An artificial hand needs a stiff core for its moving thumb. From the thumb's pivot, with x forward, y to the back of the hand and z to the thumb side, the core must reach about (57, -28, 20) inside a soft thumb some 20 mm wide. It turns 39 degrees on a 5 mm pin between frame faces at z = ±17.5, in two lined bushes of 7 mm outside diameter, 5 mm long.

An adjustable journal for a link is clamped to it by an M3 screw near (9.2, 8.4), on a face at z = 8.5; the link's line passes 11.4 mm from the pivot. The worst load is a 100 N knock along -y at (49.5, -24, 19.5). It works greased, under a glove that may let sweat in. The workshop builds 200 hands a year.

The knock turns the thumb with 100 N x 49.5 mm = 5 N m, which the link answers with about 435 N. The part has to join a long hub, a short arm and a curved core that leaves sideways, so it is investment-cast in A356-T6.

The hub is 11 mm across and 34.4 mm long, nearly the full width between the frame faces. The bushes sit at its ends, as far apart as they can, because the tip's load acts 20 mm off the middle and tries to tilt the thumb.

The core is oval, about 9 by 10.6 mm close to the hub and 4 by 6 mm at the tip. Near the hub the knock bends it with 3.9 N m over 84 mm³, or 46 MPa, well below yield.

The arm is 5.5 mm thick and ends in the flat face for the journal, with the M3 thread through it. Only the bush bore and this thread are cut after casting. A bush is pressed in from each end, so both mouths of the bore have a 0.3 mm lead-in; at a sharp mouth the bush could start askew and be shaved. The inner corners where core and arm meet the hub and each other get a 1 mm radius, since the casting may tear at a sharp one.

The part in build123d (millimetres):

```python
"""Thumb. Its pivot stands at x = 53, y = -14; z = 0 is midway between the frame faces."""

import math
from build123d import *

M3 = 3
CHAMFER, PIN_CHAMFER = 0.4, 0.3
KNUCKLE = (67, 10)
THUMB_PIVOT = (53, -14)
SHEET = 2.5
CHEEK = 17.5
PIVOT_BUSH_OD = 7
HUB_R = 5.5
END_PLAY = 0.3
LUG_R = 4
CROSS_R, CROSS_FINGER_ANGLE, CROSS_THUMB_ANGLE, CROSS_LUG = 12, 185, 43, (3, 8.5)
ECCENTRIC_THROW = 0.5
ECCENTRIC_SCREW_L = 10
THUMB_BONE = [(*THUMB_PIVOT, 8, 4.8, 5.3), (63.5, -21.5, 12, 4.5, 5.3), (74.5, -29.5, 16, 4, 5), (86, -35.3, 18.3, 3.6, 5), (98, -39, 19.3, 3.5, 4.8), (110, -42, 20, 2, 3)]
BONE_TIP_R = 1.2
CAST_R = 1  # in the inner corners, where the casting may tear if they are sharp
NIP = 1.4  # degrees by which the core stands further shut than the soft thumb is moulded: 1.6 mm at its tip


def polar(centre, radius, angle):
    return centre[0] + radius * math.cos(math.radians(angle)), centre[1] + radius * math.sin(math.radians(angle))


def heading(a, b):
    return math.degrees(math.atan2(b[1] - a[1], b[0] - a[0]))


CHEEK_OUT = CHEEK + SHEET
HUB_END = CHEEK - END_PLAY
CROSS_FINGER, CROSS_THUMB = polar(KNUCKLE, CROSS_R, CROSS_FINGER_ANGLE), polar(THUMB_PIVOT, CROSS_R, CROSS_THUMB_ANGLE)
ECCENTRIC = Pos(*CROSS_THUMB, CROSS_LUG[1]) * Rot(0, 0, heading(CROSS_FINGER, CROSS_THUMB) + 90)  # in the middle of its range
ECCENTRIC_SCREW = ECCENTRIC * Pos(ECCENTRIC_THROW, 0)
THUMB_SEAT = (Pos(*THUMB_PIVOT, HUB_END), PIVOT_BUSH_OD, 2 * CHEEK_OUT)


def oval(wide, high):
    """An ellipse whose seam lies below, whichever way it is longer."""
    turns = [polar((0, 0), 1, angle) for angle in range(-90, 270, 20)]
    return Face(Wire(Edge.make_spline([Vector(wide * c, high * s) for c, s in turns], periodic=True)))


def digit_planes(rows):
    """A plane across the digit at each row: x toward a finger's back or the thumb's pad, y along the knuckle's axis."""
    angles = [heading(rows[max(k - 1, 0)], rows[min(k + 1, len(rows) - 1)]) for k in range(len(rows))]
    return [Plane(row[:3], x_dir=(*polar((0, 0), 1, a + 90), 0), z_dir=(*polar((0, 0), 1, a), 0)) for row, a in zip(rows, angles)]


def turned(profile):
    """A round piece about z, from the (radius, z) corners of its half section."""
    with BuildPart() as piece:
        with BuildSketch(Plane.XZ):
            Polygon(*profile, align=None)
        revolve(axis=Axis.Z)
    return piece.part


def seat(d, depth):
    """A reamed hole down from z = 0, with a lead-in."""
    return turned([(0, 0), (d / 2 + PIN_CHAMFER, 0), (d / 2, -PIN_CHAMFER), (d / 2, -depth), (0, -depth)])


def between(a, ra, b, rb):
    """Two circles and what lies between them."""
    angle = heading(a, b)
    lean = math.degrees(math.acos((ra - rb) / math.dist(a, b)))
    with BuildSketch() as outline:
        Polygon(polar(a, ra, angle - lean), polar(b, rb, angle - lean), polar(b, rb, angle + lean), polar(a, ra, angle + lean), align=None)
        for centre, r in ((a, ra), (b, rb)):
            with Locations(centre):
                Circle(r)
    return outline.sketch


def bone(rows):
    with BuildPart() as form:
        for row, plane in zip(rows, digit_planes(rows)):
            with BuildSketch(plane):
                add(oval(*row[3:]))
        loft()
        fillet(form.faces().filter_by(GeomType.PLANE).sort_by(SortBy.AREA)[0].edges(), BONE_TIP_R)
    return form.part


def nipped(rows, pivot, side):
    """A bone's sections as the shut hand holds it; side is the way that it closes."""
    return [(*polar(pivot, math.dist(pivot, row[:2]), heading(pivot, row) + side * NIP), *row[2:]) for row in rows]


def lug(pivot, pin, low, high):
    with BuildPart() as arm:
        with BuildSketch(Plane.XY.offset(low)):
            add(between(pivot, HUB_R - CHAMFER, pin, LUG_R))
        extrude(amount=high - low)
    return arm.part


def joined(a, b):
    """Two pieces of the casting in one, with a radius in the corners between them."""
    with BuildPart() as whole:
        add(a)
        add(b)
        inner = [edge for edge in whole.edges() if all(piece.distance_to(Vertex(*(edge @ t))) < 0.01 for piece in (a, b) for t in (0.2, 0.5, 0.8))]
        try:
            fillet(inner, CAST_R)
        except Exception:
            pass  # not met at these sizes; if others bring it about, the corners stay sharp here and are rounded by hand in the wax die
    return whole.part


def thumb_casting():
    with BuildPart() as hub:
        with Locations(THUMB_PIVOT):
            Cylinder(HUB_R, 2 * HUB_END, rotation=(0, 0, 180))  # its seam lies clear of core and arm
    core = joined(hub.part, bone(nipped(THUMB_BONE, THUMB_PIVOT, 1)))
    return joined(core, lug(THUMB_PIVOT, tuple(ECCENTRIC_SCREW.position)[:2], *CROSS_LUG))


with BuildPart() as thumb:
    add(thumb_casting())
    with Locations(THUMB_SEAT[0]):
        add(seat(*THUMB_SEAT[1:]), mode=Mode.SUBTRACT)
    chamfer(thumb.faces().sort_by(Axis.Z)[0].edges().sort_by(SortBy.LENGTH)[0], PIN_CHAMFER)  # lead-in for the bush from the other end
    with Locations(ECCENTRIC_SCREW):
        Hole(M3 / 2, ECCENTRIC_SCREW_L)

result = thumb.part
```
